Circuit boards in a mobile robot ride above its motors and must lift out as a set, so that a technician can reach a drive. Positions are from the robot's centre, z from the floor. Four pillars with M4 threads end at z = 102, at x = 62 and 124, y = ±90. One board is 100 x 100 with M3 fixings at 88 x 92; the other is 97 x 68 with fixings at 85 x 60. The same piece also serves the robot's opposite end, with one 100 x 100 board and a small radio receiver. The motors' tops reach z = 93.5 at x = 150. A battery up to x = 49 lifts out past the tray. The opening above is 192 mm wide and ends at x = 151.6, but the tray may move 12 mm toward the middle on its way out. The boards weigh under 0.5 kg; 600 trays a year.

The load is small, so the tray needs stiffness more than strength. I use 1.5 mm 5052 aluminium, which folds well and needs no coat. Lips 8.5 deep run down both long edges; the outer one ends at z = 95, still more than 3 mm above the curve of the motor below it.

The tray is 191 long, half a millimetre clear of the opening on each side, and runs from x = 50 to 160. That ends 8.4 mm past the opening, but the 12 mm shift frees it.

The two boards sit side by side along that length with 2 mm between them, centred at y = 35 and y = -51. Eight holes of 4.2 take pressed-in M3 stand-offs. Four 4.5 holes match the pillars, all inside the opening, so a straight driver reaches every screw. The half-used end keeps all the holes, because one drawing for both costs less than a second blank.

The part in CadQuery (millimetres):

```python
"""Board tray."""

import cadquery as cq

wall_t, skin_t, bend_r = 2, 1.5, 2  # sides, belly and covers; deck and inner sheets
belly_z = 45
floor_z = belly_z + wall_t
m4_clear = 4.5
clinch = {3: (4.2, 6.3, 1.5), 4: (5.4, 7.9, 2)}  # self-clinching nuts: shank, body, height
pillar_h = 55
pillar_x = (62, 124)
pillar_y = 90
tray_x, tray_y, tray_lip = (50, 160), 95.5, 8.5
tray_z = floor_z + pillar_h
board_margin = (6, 4)
big_board, big_bay, driver_size, driver_bay = (100, 100), (104, 35), (97, 68), (104, -51)
both = (-1, 1)


def corner_holes(size):
    return [(a * (size[0] / 2 - board_margin[0]), b * (size[1] / 2 - board_margin[1])) for a in both for b in both]


def bay_holes(bay, size):
    return [(bay[0] + x, bay[1] + y) for x, y in corner_holes(size)]


pillar_spots = [(x, e * pillar_y) for x in pillar_x for e in both]
board_spots = bay_holes(big_bay, big_board) + bay_holes(driver_bay, driver_size)

tray_w = tray_x[1] - tray_x[0]
tray_base = (sum(tray_x) / 2, 0, tray_z + skin_t - tray_lip)

inside = (
    cq.Workplane("XY", origin=tray_base)
    .box(tray_w - 2 * skin_t, 2 * tray_y, tray_lip - skin_t, centered=(True, True, False))
    .edges("|Y and >Z")
    .fillet(bend_r)
)

result = (
    cq.Workplane("XY", origin=tray_base)
    .box(tray_w, 2 * tray_y, tray_lip, centered=(True, True, False))
    .edges("|Y and >Z")
    .fillet(bend_r + skin_t)
    .cut(inside)
    .faces(">Z")
    .workplane(origin=(0, 0, tray_z + skin_t))
    .pushPoints(pillar_spots)
    .hole(m4_clear)
    .pushPoints(board_spots)
    .hole(clinch[3][0])
)
```
